A clamp ring slides on a 100 mm shaft. Its bush can rock, so that the ring need not be bored true. We need the housing that holds this bush in the ring.

Datum is the ring's outer face, on the shaft's axis. The ring is a hollow box, nominally 140 mm deep but up to 1.8 mm out after welding. Both walls have openings 130.4 mm high. A 6 mm mounting flange with a 130.4 mm bore lies on the outer face. A spacer is bolted over the inner face, so nothing may pass that. Outward there are 40 mm free.

The bush is 118 mm long and 117.94 mm across its crown. It needs 1.5 mm of end float to rock, whatever the ring's depth. A cased wiper, 100 × 110 × 7 mm, must keep sand out at the outer end. The load across the shaft is up to 10 kN. 120 a year.

The float must not depend on the welded ring, so the housing shuts the bush in by itself. One end of the 118 mm bore has a floor. At the other a snap ring sits in a groove, 121.1 mm across and 2.7 mm wide, that starts 119.5 mm from the floor. That leaves the 118 mm bush its 1.5 mm.

The outside is 130 mm to suit the openings, so the wall is 6 mm. The inner end stops at 138 mm, which stays behind the ring's face even when the ring is 1.8 mm shallow.

Outward, the housing stands 12 mm proud. There the flange is welded on, and the wiper has a 110 mm seat, 7 mm deep. The 104 mm throat between wiper and bush clears the shaft by 2 mm.

It is turned from S355, which welds to the flange, and blackened afterwards, so no paint gets into the fits.

The part in CadQuery (millimetres):

```python
"""Housing."""

import cadquery as cq

RING_W = 140
SHAFT_D = 100
BUSH_D = 118
BUSH_L = 118
BUSH_FLOAT = 1.5
SNAP_D = 121.1
SNAP_T = 2.5
SNAP_PLAY = 0.2
HOUSING_D, HOUSING_OUT, WIPER_D, WIPER_L = 130, 12, 110, 7


def revolved(*profile):
    """Turns a profile of (radius, z) about z."""
    return cq.Workplane("XZ").polyline(profile).close().revolve(360, (0, 0), (0, 1))


HOUSING_L, HOUSING_FLOOR = RING_W - 2, 12
SNAP_GROOVE = (SNAP_D / 2, HOUSING_FLOOR + BUSH_L + BUSH_FLOAT + (SNAP_T + SNAP_PLAY) / 2, SNAP_T + SNAP_PLAY)


def groove(r, floor, z, width):
    """Points of a groove about z, in rising order."""
    return [(r, z - width / 2), (floor, z - width / 2), (floor, z + width / 2), (r, z + width / 2)]


# screwed in and given a rocking bush, where a larger shop welds a sleeve and bores it in line
r, clear, seat = HOUSING_D / 2, SHAFT_D / 2 + 2, WIPER_L + 1 - HOUSING_OUT
housing = revolved((WIPER_D / 2, 1 - HOUSING_OUT), (WIPER_D / 2 + 1, -HOUSING_OUT), (r, -HOUSING_OUT), (r, HOUSING_L - 1), (r - 1, HOUSING_L),
                   (BUSH_D / 2, HOUSING_L), *groove(BUSH_D / 2, *SNAP_GROOVE)[::-1], (BUSH_D / 2, HOUSING_FLOOR), (clear, HOUSING_FLOOR),
                   (clear, seat), (WIPER_D / 2, seat))

result = housing
```
